Design the insert that turns staple legs inward under the work. It is the wearing part of the anvil and must be replaceable by itself.

It drops into a slot 16 mm wide, 8 mm deep and 50 mm long, and must finish flush with the anvil. Two M4 threads in the slot's floor lie 17 mm to each side of the middle. Nothing may stand above the surface, as panels slide across it.

The staple comes down over the middle, its crown along the slot. Each leg occupies 5.0 to 5.6 mm from the centre and is 1.15 mm wide. At least 2.9 mm of leg comes through the work. The insert also takes the clamp's 820 N through the work. Ten a year, indoors.

Steel wire rubs the same two spots at every stroke, so this is O1 tool steel, milled, hardened, then ground on its seating faces.

The body is 15.94 x 49 x 8 mm: 0.06 mm of play across the slot, and flush on top. Two countersunk holes keep the M4 heads flush with the surface.

Each leg has its own groove, 1.2 mm deep, with the form of a 5 mm ball cutter. The leg's outer edge, at 5.6 mm, meets the groove's end where it slopes at about 40 degrees, so the leg is pushed toward the middle. The flat floor of the groove runs from 4 to 2.5 mm off centre, and then the groove rises and turns the tip of a longer leg up into the work. Along the middle of the wire it is 0.5 mm down to the slope, 1.4 mm round it to the flat floor and 1.5 mm along that: 3.4 mm before the tip begins to rise. The shortest leg, 2.9 mm, is therefore turned inward as asked, but it ends on the flat floor about 3 mm off centre, with its tip some 0.6 mm clear of the work. Only legs of more than 3.4 mm are turned up.

CAD program (build123d, mm):

```python
"""Clincher."""

from collections import namedtuple
from build123d import *

ANVIL_W = 50
CLINCHER_L, CLINCHER_T = 16, 8  # hardened insert
CLINCH_R, CLINCH_DEPTH, CLINCH_Y = 2.5, 1.2, (2.5, 4)  # each leg lands on a slope of 40 degrees and is turned in
EDGE, CORNER = 0.5, 1.5  # broken edges and rounded corners of milled pieces
CLEAR = {3: 3.4, 4: 4.5, 5: 5.5, 6: 6.6, 8: 9, 10: 11}
RECESS = {3: 6.5, 4: 8, 5: 10, 6: 11, 8: 14}
POINT = 0.3  # a drill's point, in diameters
DOWN = (0, 0, -1)
FAR = (0, 1, 0)
Holes = namedtuple("Holes", "kind at way d depth through pitch recess sink", defaults=(True, 0, None, 0))


def bolted(at, way, m, depth, recess=0, countersunk=False):
    """Clearance holes for screws of size m, plain, counterbored or countersunk to ISO 10642."""
    return Holes("drill", at, way, CLEAR[m], depth, recess=(RECESS[m], recess) if recess else None, sink=2.24 * m if countersunk else 0)


def core_d(holes):
    """The stock drill that goes before a tap or a reamer."""
    return round((holes.d - (holes.pitch or 0.2)) * 10 + 0.01) / 10


def drill_depth(holes):
    """How deep the full diameter of that drill goes."""
    return holes.depth + (0 if holes.through else {"tap": 3 * holes.pitch, "ream": 1}.get(holes.kind, 0))


def pair(a):
    return (-a / 2, a / 2)


def sink(*sets):
    """Cuts sets of holes into the part that is being built."""
    for h in sets:
        r = h.d / 2
        if h.recess:
            side = [(h.recess[0] / 2, 0), (h.recess[0] / 2, h.recess[1]), (r, h.recess[1])]
        else:
            side = [(h.sink / 2, 0), (r, h.sink / 2 - r)] if h.sink else [(r, 0)]
        side.append((r, h.depth))
        if h.through or h.kind == "seat":
            side.append((0, h.depth))
        elif h.kind == "drill":
            side.append((0, h.depth + POINT * h.d))
        else:
            core, deep = core_d(h), drill_depth(h)
            side += [(core / 2, h.depth), (core / 2, deep), (0, deep + POINT * core)]
        tool = Solid.revolve(Face(Wire.make_polygon([(x, 0, z) for x, z in [(0, 0), *side]])), 360, Axis.Z)
        with Locations(*[Plane(p, z_dir=h.way) for p in h.at]):
            add(tool, mode=Mode.SUBTRACT)


def outline(corners, plane=Plane.XY):
    """A sketch through corners (x, y) or (x, y, radius)."""
    with BuildSketch(plane) as sketch:
        Polygon(*[c[:2] for c in corners], align=None)
        for x, y, r in [c for c in corners if len(c) > 2 and c[2]]:
            fillet(sketch.vertices().sort_by_distance((x, y, 0))[0], r)
    return sketch.sketch


def rectangle(x0, x1, y0, y1, r=0):
    return [(x0, y0, r), (x1, y0, r), (x1, y1, r), (x0, y1, r)]


def prism(corners, start, end, plane=Plane.XY, mode=Mode.ADD):
    """Extrudes an outline along the plane's normal."""
    extrude(outline(corners, plane.offset(start)), end - start, dir=plane.z_dir, mode=mode)


def break_edges(part, axis, size=EDGE):
    """Chamfers the rims of the two outer faces across the axis."""
    faces = part.faces().filter_by(axis).sort_by(axis)
    chamfer([*faces[0].outer_wire().edges(), *faces[-1].outer_wire().edges()], size)


CLINCHER_SCREWS = pair(34)
CLINCHER_PLAY = 0.06
CLINCHER_OUTLINE = rectangle(*pair(CLINCHER_L - CLINCHER_PLAY), *pair(ANVIL_W - 1), CORNER)
CLINCHER_HOLES = bolted([(0, y, CLINCHER_T) for y in CLINCHER_SCREWS], DOWN, 4, CLINCHER_T, countersunk=True)

with BuildPart() as part:
    prism(CLINCHER_OUTLINE, 0, CLINCHER_T)
    break_edges(part, Axis.Z)
    sink(CLINCHER_HOLES)
    height = CLINCHER_T - CLINCH_DEPTH + CLINCH_R
    for side in (-1, 1):
        with BuildSketch(Plane.XY.offset(height)):
            with Locations((0, side * sum(CLINCH_Y) / 2)):
                SlotCenterToCenter(CLINCH_Y[1] - CLINCH_Y[0], 2 * CLINCH_R, rotation=90)
            split(bisect_by=Plane.YZ)
        revolve(axis=Axis((0, 0, height), FAR), mode=Mode.SUBTRACT)

result = part.part
```
